- Hinge for one pair of arms in a robot's two-finger gripper.
- Datum: the middle plane of the gripper head, square to the hinge axis.
- Head: acetal, with outer faces 16 mm either side of the datum and a slot 18.4 mm wide between its cheeks. Both cheeks have Ø3.95 holes.
- Arms: two aluminium plates, 3 mm thick, lying 6.1 to 9.1 mm either side of the datum, with Ø4.05 holes. They swing through 62°.
- Load: about 310 N in all when the fingertips pinch at the screw's peak thrust, shared by the two plates.
- Nothing may stick out of the head's faces, where food would collect.
- Wet, washed daily.
- 1,600 a year.

The plates run right beside the cheeks, but they still bend the pin. From the middle of a plate to the middle of its cheek is 5 mm, so the moment is 155 × 5 = 775 N mm, and on a section modulus of 6.28 mm³ that is 123 MPa. Shear is small: 155 N on 12.6 mm² is 12 MPa. Even annealed, 303 stainless yields at no less than 190 MPa, so a Ø4 pin holds, and the acetal sees 155 / (6.8 × 4) = 6 MPa.

I saw it from ground 303 bar, which resists the washing and already has the running surface that the arms need. It is 32 mm long, flush with both faces of the head. Both ends have a 0.4 mm chamfer, which leads the pin through two plates and into the second cheek.

The holes in the cheeks are 0.05 mm tight. Acetal relaxes, so I do not trust that alone: a short knurl at one end bites into its cheek and keeps the pin from turning or creeping out. The rest stays smooth.

The model, in OpenSCAD:

```openscad
// Pivot pin. Its lower end lies at z = 0, and the head's middle plane at z = 16.
// The knurl is not modelled: 2.5 mm long at the upper end, it bites into one cheek of the head.

$fn = 96;

HEAD_T = 32;
PIN_D = 4;

d = PIN_D;
length = HEAD_T;
chamfer = d / 10;

rotate_extrude()
    polygon([
        [0, 0],
        [d / 2 - chamfer, 0],
        [d / 2, chamfer],
        [d / 2, length - chamfer],
        [d / 2 - chamfer, length],
        [0, length]
    ]);
```
